- Job: upper skin of a spraying drone's frame. It ties four arms together and carries two tanks.
- Datum: frame centre, x across, y to the rear.
- Arm blocks, 60 mm square, at (±113.5, ±269.4), their outward axis 39° from x. Each has four M5 threads, 40 mm apart along that axis and 48 mm across it.
- Ten spacers at x = ±135, y = -227, -115, -40, 95 and 227. Each has M3 threads 14 mm before and behind, and passes an M5 tank screw; the tanks grow with heat.
- Tank sumps pass down: 56 mm wide from y = -285 to -165, and 80 mm wide from y = -45 to 65.
- A foam seal, 6 mm thick, lies on the plate round its openings for sumps and board. The tanks squeeze it to 4 mm, and it keeps spray off the electronics below.
- A circuit board, 150 mm square with 5 mm corner radii, at (0, 170) must lift out.
- End walls, 234 mm wide, reach y = ±325, with screws at x = ±52, y = ±318.5.
- Antenna mast at (0, 356), with a 36 mm foot, two M3 screws at (-13.5, 360.9) and (13.5, 351.1), and a 3 mm lead in a grommet for a 10 mm hole.
- Load: 2.1 kN in the plate's plane from each arm, inward along its axis, at full thrust; the tanks' contents 152 N.
- 200 a year, outdoors, under spray.

The arms load this plate in its own plane, so it can be thin. I take 2 mm 6061-T6. The narrowest lengthwise strip is beside the front window: 53 mm, less a 7 mm hole. The lengthwise part of an arm's 2.1 kN is 1.3 kN, which gives 1,300 / (46 × 2) = 14 MPa. It acts 17 mm inside the strip's middle and so bends the strip, whose section modulus is 2 × 53² / 6 = 936 mm³: 1,300 × 17 / 936 = 24 MPa more. The crosswise part, 1.6 kN, acts at y = -269, between the cross strips at y = -308 and -84. The rear one takes 280 N of it, which bends the side strip at the window's step, 130 mm away: 280 × 130 / 936 = 39 MPa. Even added up, 77 MPa is a third of the 240 MPa at which 6061-T6 yields.

The arms push inward, so the strip must not buckle either. Between spacer screws 84 mm apart that takes a mean stress of π² × 69,000 × 2² / (12 × 84²) = 32 MPa, over twice the 14 MPa. The front cross strip is pressed harder: it takes the other 1,350 N of the crosswise part, which gives 1,350 / (34 × 2) = 20 MPa. Between the end wall's screws, 104 mm apart, it buckles at π² × 69,000 × 2² / (12 × 104²) = 21 MPa if its ends are free to turn. They aren't, as the plate widens there and runs on to the arm blocks' screws; fully clamped ends would bear four times as much. So it holds, but it is the plate's weak spot and must not get narrower.

That leaves room for three large windows. The front one lets the fuel sump through and widens from y = -214 rearward for hands and leads. The middle one clears the spray sump. The rear one is 160 × 158 mm, so the board comes out flat. All their corners have 15 mm radii.

The outline follows the arm blocks' outer faces and the end walls, and a tail 70 mm wide carries the mast. Tank screws get 7 mm holes, which leave the tanks 1 mm each way to grow. A laser cuts outline and holes in one go with no tooling. Edges are then broken by 0.3 mm on both faces, and the plate is anodised.

CAD program (CadQuery, mm):

```python
"""Top plate."""

import math
import cadquery as cq

ROTOR_X, ROTOR_Y, ARM_ANGLE = 628, 686, 39
CORNERS = [(1, -1), (-1, -1), (1, 1), (-1, 1)]  # front right, front left, rear right, rear left, as seen from the front
ROOT_FACE = -632
LANCE_SCREWS = [(-13.5, -4.9), (13.5, 4.9)]
PLATE_T = 2
FRAME_X, FRAME_Y, NOSE_X, SHOULDER_Y, SIDE_Y = 157, 325, 117, 313, 263
TAIL_X, TAIL_Y = 35, 388
BLOCK_L = 60
BLOCK_X = ROOT_FACE - BLOCK_L / 2
BLOCK_SCREWS = [(x, y) for x in (-20, 20) for y in (-24, 24)]
TANK_BOLT_X, TANK_BOLT_YS, TANK_HOLE = 135, (-227, -115, -40, 95, 227), 7  # the wide holes let the tanks grow with heat
TANK_BOLTS = [(s * TANK_BOLT_X, y) for y in TANK_BOLT_YS for s in (-1, 1)]
LOBE_YS = (-14, 14)
FRAME_SCREWS = [(x, y + lobe) for x, y in TANK_BOLTS for lobe in LOBE_YS]
FACE_SCREW_X = 52
FACE_SCREW_IN = 6.5
WINDOW_R = 15
WINDOWS = [[(34, -291), (34, -214), (104, -214), (104, -106)], [(80, -62), (80, 78)], [(80, 90), (80, 248)]]  # right halves; the board lifts out through the last
RECEIVER_Y = 356
MAST_HOLE = 10
ARMS = [
    cq.Location(
        (sx * ROTOR_X, sy * ROTOR_Y, 0),
        (0, 0, math.degrees(math.atan2(sy * math.sin(math.radians(ARM_ANGLE)), sx * math.cos(math.radians(ARM_ANGLE))))),
    )
    for sx, sy in CORNERS
]


def at(place, x=0, y=0, z=0):
    """A point of a local frame, in the product's frame."""
    return (place * cq.Location((x, y, z))).toTuple()[0]


def mirrored(half):
    """An outline from its right half."""
    return half + [(-p[0], *p[1:]) for p in reversed(half)]


def outline(points):
    """A plate through corners (x, y) or (x, y, radius)."""
    body = cq.Workplane("XY").polyline([p[:2] for p in points]).close().extrude(PLATE_T)
    for x, y, radius in [p for p in points if len(p) == 3]:
        body = body.edges(cq.selectors.NearestToPointSelector((x, y, PLATE_T / 2))).fillet(radius)
    return body


CORNER_SCREWS = [at(arm, BLOCK_X + x, y)[:2] for arm in ARMS for x, y in BLOCK_SCREWS]
FACE_SCREWS = [(sx * FACE_SCREW_X, sy * (FRAME_Y - FACE_SCREW_IN)) for sy in (-1, 1) for sx in (-1, 1)]
MAST_SCREWS = [(x, RECEIVER_Y - y) for x, y in LANCE_SCREWS]
FRAME_OUTLINE = [(NOSE_X, -FRAME_Y, 3), (NOSE_X, -SHOULDER_Y), (FRAME_X, -SIDE_Y), (FRAME_X, SIDE_Y), (NOSE_X, SHOULDER_Y), (NOSE_X, FRAME_Y, 3)]

plate = outline(mirrored(FRAME_OUTLINE + [(TAIL_X, FRAME_Y, 10), (TAIL_X, TAIL_Y, 25)]))
for half in WINDOWS:
    plate = plate.cut(outline(mirrored(half)).edges("|Z").fillet(WINDOW_R))

plate = (
    plate.faces(">Z")
    .workplane(origin=(0, 0, 0))
    .pushPoints(CORNER_SCREWS)
    .hole(5.5)
    .pushPoints(TANK_BOLTS)
    .hole(TANK_HOLE)
    .pushPoints(FRAME_SCREWS + FACE_SCREWS + MAST_SCREWS)
    .hole(3.4)
    .pushPoints([(0, RECEIVER_Y)])
    .hole(MAST_HOLE)
)

result = plate
```
